When this robot crouches, its shank folds up against the front of the thigh, 145° from straight. The thigh casting is open there and needs a lining that makes room for the shank.

The origin is the knee axis at the thigh's middle; x is forward, z up the thigh. The opening starts at (51.6, 0, 172), slopes back by 20° toward the knee, and widens to 41 on each side. Four M2.5 threads lie behind it, at (29.2, ±21.9, 144.6) and (-6.8, ±29.2, 68.2), each square to the lining.

The shank is up to 76 deep and 73 wide. The knee turns as a drum of radius 43.5, 47 wide, between two fixed cheeks of the casting that have the same radius. Without power, the knee folds a few degrees further and comes to rest on the lining, where the casting has a rib behind it. 2,000 a year; the surface is in plain view.

The lining follows a folded limb, so it is a trough: 50 mm in radius across and bent lengthwise to 226 mm. Beyond 40° from its middle the sides rise with a tighter radius of 17 mm, which keeps it inside the opening.

It is moulded in PC-ABS. The wall is about 2.1 mm, enough to sink an M2.5 countersunk head, so nothing stands in the shank's way. When the knee rests on it, the thin wall only passes the load on to the rib behind.

The rim follows the opening, and the mould parts along it, so no parting line crosses the visible hollow. The lower edge keeps 0.9 mm from the casting's cheeks at its sides and arches 12 mm higher in the middle, where the root of the folded shank comes in.

The four screws stand square to a curved face and so point in four directions. Their holes are drilled in a jig, which avoids four slides.

The model, in CadQuery:

```python
"""Scoop.

The origin is the top of the opening, not the knee: x runs down its slope, y to the left and z out of it.
SCOOP_TOP is (x, z) from the hip, which lies THIGH above the knee.
"""

import math
import cadquery as cq

THIGH = 350
CLEARANCE = {2.5: 2.9, 3: 3.4, 4: 4.5, 5: 5.5}
SCOOP_TOP, SCOOP_SLOPE, SCOOP_R, SCOOP_T = (51.6, -178), 20, 50, 2.2  # the slope of its rim, and its radius across
SCOOP_SIDE_AT, SCOOP_SIDE_R = 40, 17  # from this angle on, its sides rise with a smaller radius
SCOOP_RIM = (138, 5.5)
SCOOP_DIVE, SCOOP_BEND = 48, 226  # its floor leaves the top at this angle, and bends with this radius
SCOOP_EDGE = [(0.2, 0), (2.8, 10), (10.7, 20), (26.4, 30.2), (55, 37.2), (90, 40.4), (120, 41), (150, 41.2)]  # (down the scoop, y)
SCOOP_SCREWS = [(39, 21), (17, 28)]
SCOOP_ARCH = (38, 12)  # its lower edge arches over the knee: half width and rise
KNEE_R = 43.5
KNEE_GAP = 0.9


def polar(r, degrees):
    return r * math.cos(math.radians(degrees)), r * math.sin(math.radians(degrees))


def pitched(angle):
    """The leg's forward direction, pitched down by an angle, in the coordinates of the scoop's plane."""
    x, z = polar(1, angle - 90 - SCOOP_SLOPE)
    return cq.Vector(x, 0, -z)


SCOOP_CENTRE = pitched(SCOOP_DIVE) * SCOOP_BEND
KNEE = pitched(0) * -SCOOP_TOP[0] + pitched(-90) * (-THIGH - SCOOP_TOP[1])


def scoop(deeper=0.0):
    """The hollow that takes the folded shank: a bent trough."""
    u, v = polar(SCOOP_R - SCOOP_SIDE_R, SCOOP_SIDE_AT)
    u += SCOOP_BEND - SCOOP_R
    side = [polar(SCOOP_SIDE_R + deeper, a) for a in (SCOOP_SIDE_AT, 70, 100)]
    start, via, end = [(u + du, v + dv) for du, dv in side]
    return (
        cq.Workplane("XY")
        .moveTo(end[0], -end[1])
        .threePointArc((via[0], -via[1]), (start[0], -start[1]))
        .threePointArc((SCOOP_BEND + deeper, 0), start)
        .threePointArc(via, end)
        .close()
        .revolve(90, (0, 0, 0), (0, 1, 0))
        .rotate((0, 0, 0), (0, 1, 0), 165 - 90 - SCOOP_SLOPE)
        .translate(SCOOP_CENTRE)
    )


def before_rim():
    """All in front of the scoop's rim, in the coordinates of the scoop's plane."""
    long, sag = SCOOP_RIM
    return (
        cq.Workplane("XZ")
        .moveTo(-70, 0)
        .lineTo(0, 0)
        .threePointArc((long / 2, -sag), (long, 0))
        .lineTo(long + 50, 0)
        .lineTo(long + 50, 70)
        .lineTo(-70, 70)
        .close()
        .extrude(70, both=True)
    )


def on_scoop(angle, y, deeper=0.0):
    """A point of the scoop's face, or so much behind it, and the way into the face."""
    inward = pitched(angle) * -1
    way = (inward * math.sqrt(SCOOP_R ** 2 - y * y) + cq.Vector(0, y, 0)) * (1 / SCOOP_R)
    return SCOOP_CENTRE + inward * (SCOOP_BEND - SCOOP_R) + way * (SCOOP_R + deeper), way


def knee():
    r, (half, rise) = KNEE_R + KNEE_GAP, SCOOP_ARCH
    return (
        cq.Workplane("XY")
        .moveTo(0, -45)
        .lineTo(r, -45)
        .lineTo(r, -half)
        .threePointArc((r + rise, 0), (r, half))
        .lineTo(r, 45)
        .lineTo(0, 45)
        .close()
        .revolve(360, (0, 0, 0), (0, 1, 0))
        .translate(KNEE)
    )


def screw_hole(sink=5.6, above=0.6):
    """What the drill and countersink take away, along z."""
    r, depth = CLEARANCE[2.5] / 2, SCOOP_T - 0.1
    return (
        cq.Workplane("XZ")
        .polyline([
            (0, -above),
            (sink / 2 + above, -above),
            (r, sink / 2 - r),
            (r, depth + 0.6),
            (0, depth + 0.6),
        ])
        .close()
        .revolve(360, (0, 0, 0), (0, 1, 0))
    )


def plan(narrow):
    return [
        (u + narrow, way * v * (1 - narrow / 40))
        for way, half in ((-1, SCOOP_EDGE[:0:-1]), (1, SCOOP_EDGE))
        for u, v in half
    ]


edge = (
    cq.Workplane("XY", origin=(0, 0, 4))
    .spline(plan(0))
    .close()
    .workplane(offset=-40)
    .spline(plan(0.6))
    .close()
    .loft(ruled=True)
)

outside = scoop(SCOOP_T - 0.12).intersect(edge).cut(before_rim())
result = outside.cut(scoop(), clean=False).cut(knee(), clean=False)

hole = screw_hole().val()
for angle, y in SCOOP_SCREWS:
    for side in (-1, 1):
        at, way = on_scoop(angle, side * y, 0.1)
        place = cq.Location(cq.Plane(origin=at, normal=way))
        result = result.cut(cq.Workplane(obj=hole.moved(place)), clean=False)
```
